Please design the 300 mm bar from which users bolt up machine frames; we need 50,000 a year. Positions are measured from its long axis.

- Brackets 45 mm wide sit on four mounting planes at 22.5 mm.
- M8 nuts enter anywhere along the middle of each side through a 10 mm neck and pull outward on faces at 16.5 mm. They bear on 10 mm of length.
- Nut room is 20 mm wide in to 12.5 mm, then narrows at 45° to 14 mm wide at 9.5 mm. Nut edges are broken 0.5 mm.
- An M12 screw, threaded in by the user, enters each end on the axis.

One nut pulls 3,500 N. Joints must stay tight under indoor vibration. Over a 1 m span, 1,000 N in the middle may cause 3 mm of sag. Mass is limited to 2.1 kg/m. The long sides must be black and scuff-resistant.

Everything the bar must do can run its full length, so one hollow extrusion in 6063-T6 does it. It is anodised black in long bars, then sawn.

Closed corner tubes put metal far from the axis: I is about 136,000 mm⁴, and 1,000 N over 1 m gives 2.2 mm of sag. Diagonal 3 mm webs tie them to a 15.5 mm core. The slot floors lie at 7.75 mm from the axis, deeper than the nuts need. Floors at 9.5 mm would bring the bar to 2.12 kg/m; this one is 1.88.

Mouths are 10.2 mm and undercuts 20.1 mm wide, just clear of the nuts. The lips fall 0.2 mm toward the mouth, so brackets bear on lands near the corners and the lips spring, holding screw tension. Their walls are 1.8 mm on the nut's side. Pull at the bar's end still needs a test.

Eight ribs, 10 mm across their tips, take the M12 thread; the flutes between them lower the threading torque.

CAD program (CadQuery, mm):

```python
"""Profile."""

import math
import cadquery as cq

SIDE = 45
LENGTH = 300
CORNER_R = 3
WALL = 1.6  # outer walls of the corner tubes
LIP_WALL = 1.8  # their walls round the undercut, which carry the nut's pull
WEB = 3  # from the core to each corner tube
EDGE_R = 0.4  # the die's radius on all other lengthwise edges
SLOTS = 4
MOUTH = 10.2
LIP = 6  # from the plane of the lands to the lips' undersides
PRELOAD = 0.2  # the lips fall toward the mouth, so that they spring and keep a screw tight
LAND = 3  # flat beside each corner radius, on which a clamped part bears
UNDERCUT = 20.1
SLOT_DEPTH = 14.75  # the floor lies deeper than the 13 that the nuts need, to save mass
REBATE_W = 12
REBATE_DEPTH = 1.5
NOTCH_W = 1.6  # V-groove in the floor, which centres a drill
NOTCH_DEPTH = 0.5
BORE_D = 10
FLUTE_D = 12
RIBS = 8
RIB_W = 1.8
ARM_TIP = 7.4  # from the middle of the slot
SEAT_D = 7.2
SEAT_AT = 16.4  # from the middle of both slots
FACE = SIDE / 2
UNDER_LIP = FACE - LIP
FLOOR = FACE - SLOT_DEPTH


def slot_section():
    """The T-slot that opens toward +x."""
    flank = WEB / math.sqrt(2)  # the 45 degree flank's shift off the diagonal
    half = [
        (FACE, FACE - CORNER_R - LAND),
        (FACE - PRELOAD, REBATE_W / 2),
        (FACE - REBATE_DEPTH, REBATE_W / 2),
        (FACE - REBATE_DEPTH, MOUTH / 2),
        (UNDER_LIP, MOUTH / 2),
        (UNDER_LIP, UNDERCUT / 2),
        (UNDERCUT / 2 + flank, UNDERCUT / 2),
        (FLOOR, FLOOR - flank),
        (FLOOR, NOTCH_W / 2),
    ]
    other_half = [(x, -y) for x, y in reversed(half)]
    outline = half + [(FLOOR - NOTCH_DEPTH, 0)] + other_half + half[:1]
    return cq.Sketch().polygon(outline).vertices("not >X").fillet(EDGE_R).reset()


def cavity_section():
    """The hollow of the corner tube between +x and +y."""
    inner, outer = UNDERCUT / 2 + LIP_WALL, FACE - WALL
    arm_w = LIP - WALL - LIP_WALL
    arm_end = ARM_TIP + arm_w / 2  # where the arm's round end begins
    arm_mid, arm_low = outer - arm_w / 2, outer - arm_w
    seat_r = SEAT_D / 2
    seat_min, seat_max = SEAT_AT - seat_r, SEAT_AT + seat_r
    diagonal = seat_r / math.sqrt(2)
    outline = (
        cq.Workplane("XY")
        .moveTo(arm_end, outer)
        .threePointArc((ARM_TIP, arm_mid), (arm_end, arm_low))
        .lineTo(inner, arm_low)
        .lineTo(inner, SEAT_AT)
        .lineTo(seat_min, SEAT_AT)
        .threePointArc((SEAT_AT - diagonal, SEAT_AT - diagonal), (SEAT_AT, seat_min))
        .lineTo(SEAT_AT, inner)
        .lineTo(arm_low, inner)
        .lineTo(arm_low, arm_end)
        .threePointArc((arm_mid, ARM_TIP), (outer, arm_end))
        .lineTo(outer, SEAT_AT)
        .lineTo(seat_max, SEAT_AT)
        .threePointArc((SEAT_AT + diagonal, SEAT_AT + diagonal), (SEAT_AT, seat_max))
        .lineTo(SEAT_AT, outer)
        .close()
    )
    return (
        cq.Sketch()
        .face(outline.val())
        .vertices("not (<X or <Y)")  # all but the arms' round ends
        .fillet(EDGE_R)
        .reset()
    )


def bore_section():
    """The fluted centre bore."""
    return (
        cq.Sketch()
        .circle(FLUTE_D / 2)
        .parray(FLUTE_D / 2, 0, 360, RIBS)
        .rect(FLUTE_D / 2, RIB_W, mode="s")
        # the circle starts in a flute, clear of the ribs
        .push([cq.Location(cq.Vector(0, 0, 0), cq.Vector(0, 0, 1), 180 / RIBS)])
        .circle(BORE_D / 2)
        .reset()
        .clean()
        .vertices()
        .fillet(EDGE_R)
        .reset()
    )


slot, cavity, bore = slot_section(), cavity_section(), bore_section()
section = (
    cq.Sketch()
    .rect(SIDE, SIDE)
    .vertices()
    .fillet(CORNER_R)
    .reset()
    .parray(0, 0, 360, SLOTS)
    .face(slot, mode="s")
    .face(cavity, mode="s")
    .reset()
    .face(bore, mode="s")
)

result = (
    cq.Workplane("YZ")
    .workplane(offset=-LENGTH / 2)
    .placeSketch(section)
    .extrude(LENGTH)
)
```
